300 a year, two per machine: these hold the rear of a plastic hood over a robot, so that it comes off only with a tool.

Datum is the inner face of the rear frame rail, at mid-height; y forward, z up. The rail offers two M4 threads at x ±9, z 0. The hood's wall is 2.7 mm thick acrylic. Its rim comes down to z 19.5, with the outside at y 5, and the wall leans 3 degrees forward as it rises. A 6 mm hole in it, for an M4 screw from behind, lies 19 mm above the rim.

Hood and a guard parked on it weigh 6 kg; reckon with 30 N down on each bracket. Acrylic cracks if a screw pulls it out of shape.

The bracket does two jobs, bearing the rim and backing the wall where the screw pulls. If the backing stood upright, the screw would bend the acrylic by 3 degrees, so the face that meets the wall is milled at the wall's own lean.

I mill it from 6061 flat bar, 34 mm wide. One outline gives everything: a 12 mm foot with two holes for the rail's screws, a ledge at z 19.4 under the rim, and a post behind the wall. The post is 10 mm thick and is set back to y 13 near the rim, some 5 mm clear of the acrylic. Higher up a nose reaches back and touches the wall over 18 mm round the screw.

At the nose there is about 14 mm of metal, which takes a 10 mm deep M4 thread and its drill point. Inside corners have 4.2 mm radii for the cutter. The 30 N is no test for such sections.

The part in build123d (millimetres):

```python
"""Hood bracket. The hood's rear rim stands on its ledge, and the wall is screwed to the nose of its post, whose face leans with it.
Origin on the rail's inner face at mid-height, midway between the rail's two screws. Here +y runs backward, against the brief's y, so the bracket lies at negative y."""

import itertools
import math
from build123d import *

UP = (0, 0, 1)
LEFT = (-1, 0, 0)
RIGHT = (1, 0, 0)
FRONT = (0, -1, 0)
BACK = (0, 1, 0)
PITCH = {3: 0.5, 4: 0.7, 5: 0.8, 6: 1.0, 8: 1.25}
CLEARANCE = {3: 3.4, 4: 4.5, 5: 5.5, 6: 6.6}
MIDDLE = [(0, 0, 0)]


def grid(xs, ys, zs):
    """Every point with one of the given x, y and z."""
    return list(itertools.product(*(v if isinstance(v, (tuple, list)) else (v,) for v in (xs, ys, zs))))


def pair(half, middle=0):
    return (middle - half, middle + half)


def place(point, z_dir, x_dir=None):
    return Location(Plane(point, x_dir=x_dir, z_dir=z_dir))


def seats(points, way, unit=Location()):
    """A place on each point of a face that looks that way."""
    return [unit * place(p, way) for p in points]


def seen(points, unit, origin=Location()):
    """Points of one unit in the coordinates of another."""
    return [tuple((origin.inverse() * unit * Pos(*p)).position) for p in points]


WIDTH = 500
DEPTH = 650
DECK_Z = 100
COLUMN_H = 328
FRAME_Y, FRAME_H, FRAME_T = -62, 53, 19
FRAME_Z = DECK_Z + COLUMN_H
INSIDE = WIDTH / 2 - FRAME_T
FRAME = Pos(0, FRAME_Y, FRAME_Z)
FRAME_L = DEPTH - FRAME_Y
RAIL_PLACES = {  # origin in the middle of the inner face, +y outward
    "left": FRAME * place((-INSIDE, FRAME_L / 2, FRAME_H / 2), UP, BACK),
    "right": FRAME * place((INSIDE, FRAME_L / 2, FRAME_H / 2), UP, FRONT),
    "front": FRAME * place((0, FRAME_T, FRAME_H / 2), UP, LEFT),
    "rear": FRAME * place((0, FRAME_L - FRAME_T, FRAME_H / 2), UP, RIGHT),
}
HOOD_Z = 474
HOOD_Y = (-41, 626)
HOOD_WALL = 2.7
HOOD_DRAFT = {"front": 6, "rear": 3, "side": 2.6}
HOOD, REST_TOP = Pos(0, 0, HOOD_Z), HOOD_Z - FRAME_Z - FRAME_H / 2 - 0.1
REST_X, REST_W, REST_T, REST_HOLES = 130, 34, 12, 18
HOOD_SCREW_Z = 19
HOOD_FIXINGS = [Pos(x, HOOD_Y[1] - HOOD_SCREW_Z * math.tan(math.radians(HOOD_DRAFT["rear"])), HOOD_SCREW_Z) * Rot(HOOD_DRAFT["rear"] - 90, 0, 0) for x in pair(REST_X)]


def holes(points, way, d, depth):
    """Holes into the face that looks that way."""
    with Locations(*seats(points, way)):
        Cylinder(d / 2, depth, align=(Align.CENTER, Align.CENTER, Align.MAX), mode=Mode.SUBTRACT)


def tapped(points, way, m, depth):
    """Blind threads; the drill goes three pitches further."""
    holes(points, way, m, depth)
    holes(points, way, m - PITCH[m], depth + 3 * PITCH[m])


def prism(plane, corners, height, radius=0, mode=Mode.ADD):
    """A polygon with rounded corners, extruded along the plane's normal."""
    with BuildSketch(plane) as outline:
        Polygon(*corners, align=None)
        if radius:
            fillet(outline.vertices(), radius)
    extrude(outline.sketch, height, dir=plane.z_dir, mode=mode)


fixing = (RAIL_PLACES["rear"] * Pos(REST_X, 0, 0)).inverse() * HOOD * HOOD_FIXINGS[1] * Pos(0, 0, -HOOD_WALL)
low, high = ((y, z) for _, y, z in seen(grid(0, (9, -9), 0), fixing))
relief, back, step = -REST_T - 1, -REST_T - 11, 10
with BuildPart() as bracket:
    prism(Plane.YZ.offset(-REST_W / 2), [(0, -9), (0, REST_TOP), (relief, REST_TOP), (relief, low[1]), low, high, (back, high[1]), (back, step), (-REST_T, step), (-REST_T, -9)], REST_W)
    fillet(bracket.edges().filter_by(Axis.X).filter_by_position(Axis.Y, relief - 0.1, 0.1 - REST_T).filter_by_position(Axis.Z, 0, high[1]), 4.2)
    holes(grid(pair(REST_HOLES / 2), 0, 0), BACK, CLEARANCE[4], REST_T)
    tapped(seen(MIDDLE, fixing), Plane(fixing).z_dir, 4, 10)

result = bracket.part
```
